Design the piece that closes a stator slot once its coil is in, keeping the wires off the tooth tips and out of the rotor's gap.

All radii are from the motor's axis. The slot's mouth is 2 mm wide, and the undersides of the tooth tips slope out to the slot's full width at 41.7 mm. A 0.25 mm film already lines the slot. Its legs begin at 42 mm radius, where their inner faces are 5.9 mm apart, and each leans outward by 7.5°. The film is 63 mm long and stands 3 mm out of the stack at both ends.

- The surface path from wire to iron round the film's edges must be at least 2.5 mm.
- It goes in from the end, past a packed coil.
- Hot winding, varnished in place.
- 720,000 a year.

A flat strip would close the mouth but leave only the film's edge between wire and iron. I use a channel: a 0.5 mm web under the tooth tips, with two legs that reach down inside the film to 45.2 mm radius. They lap it by 45.2 - 42 = 3.2 mm, which meets the path asked for.

The legs lean with the slot's sides and leave 0.02 mm to the film, so the channel slides in lengthwise. Its outer corners are rounded by 0.8 mm to sit under the sloping tips. At 0.5 mm it is twice as thick as the film, because it must be pushed 63 mm along a full slot.

The section is constant, so the piece is simply sawn from formed polyester channel, to the film's own length.

CAD program (CadQuery, mm):

```python
"""Slot wedge. A channel under the tooth tips, whose legs lie inside the liner's."""

from math import cos, radians, tan
import cadquery as cq

STACK_L = 57
SLOTS = 24
TOOTH_W = 4.6
SLOT_IN = 41.7
SLOT_PITCH = 360 / SLOTS
LINER_T, LINER_OUT, WEDGE_T, WEDGE_LAP = 0.25, 3, 0.5, 3.2  # the liner's stand-out and the wedge's lap are the creepage to the iron
LINER_L = STACK_L + 2 * LINER_OUT


def mirrored(half):
    """A symmetric outline from its upper half."""
    return [*((u, -v) for u, v in half), *reversed(half)]


def slot_side(u, inset=0):
    """Half the width of a slot at radius u, between parallel teeth."""
    return u * tan(radians(SLOT_PITCH / 2)) - (TOOTH_W / 2 + inset) / cos(radians(SLOT_PITCH / 2))


LINER_GAP, LINER_FROM, WEDGE_FROM = 0.02, SLOT_IN + 0.3, SLOT_IN - 0.1
WEDGE_TO = LINER_FROM + WEDGE_LAP
LINED = 2 * LINER_GAP + LINER_T


def slot_point(u, inset):
    return u, slot_side(u, inset)


WEDGE = mirrored([slot_point(WEDGE_FROM, LINED), slot_point(WEDGE_TO, LINED), slot_point(WEDGE_TO, LINED + WEDGE_T), slot_point(WEDGE_FROM + WEDGE_T, LINED + WEDGE_T)])

wedge = (
    cq.Workplane("XY")
    .polyline(WEDGE)
    .close()
    .extrude(LINER_L / 2, both=True)
    # inner corners of the channel, then the outer ones
    .edges("|Z").edges(">>X[1]").fillet(0.3)
    .edges("|Z").edges("<X").fillet(0.8)
)

result = wedge
```
